Wind must not reach the welding arc of an outdoor fibre splicer, yet a fibre leaves the chamber at each side, under the hinged cover. This part closes that exit.
- Below: a flat land on the deck, 4.7 mm along the fibre and 8.5 mm wide. The fibre lies on it.
- Above: the cover's underside, 3.4 mm along the fibre and 2.1 mm over the land when shut, in an opening 10.2 mm wide at its top. The part is fixed here and comes down with the cover.
- Fibre coatings are 0.25 or 0.9 mm across.
- The fibre slides through by up to 2 mm either way during feeding, and is pulled with as little as 1.7 N in a test. Drag must be negligible beside that.
- Two per tool, 6,000 a year; -10 to 50 °C.

Anything firm enough to seal by pressure would also grip the fibre. Open-cell polyurethane foam of 4 kPa closes round either coating and hardly holds it. On a 0.9 mm coating the pressure acts on about 4 x 0.9 mm, which is some 0.015 N against a pull of 1.7 N.

The foam is 3 mm thick and is squeezed to 2.1, or 30 per cent, so it still fills the gap if the cover sits a little high. The whole pad pushes back with only about 0.14 N, so it does not lift the cover.

It is 10 mm wide, which covers the land and fits the opening, and 4 mm along the fibre, against the land's 4.7. The cover's underside backs 3.4 mm of that; the other 0.6 mm hangs free on the chamber's side, where it does no harm, and the forces above count it in full. A steel-rule die cuts it from sheet, with corners rounded to 0.5 mm. How well it stops a gust is to be tested.

The part in FreeCAD (millimetres):

```python
"""Wind pad."""

import FreeCAD as App
import Part
from FreeCAD import Vector

PAD_L = 10
FOAM_W = 4
FOAM_T = 3

pad = Part.makeBox(FOAM_W, PAD_L, FOAM_T, Vector(-FOAM_W / 2, -PAD_L / 2, -FOAM_T))
vertical = [
    e for e in pad.Edges
    if abs(e.Vertexes[0].Z - e.Vertexes[-1].Z) > FOAM_T / 2
]
result = pad.makeFillet(0.5, vertical)

Part.show(result)
```
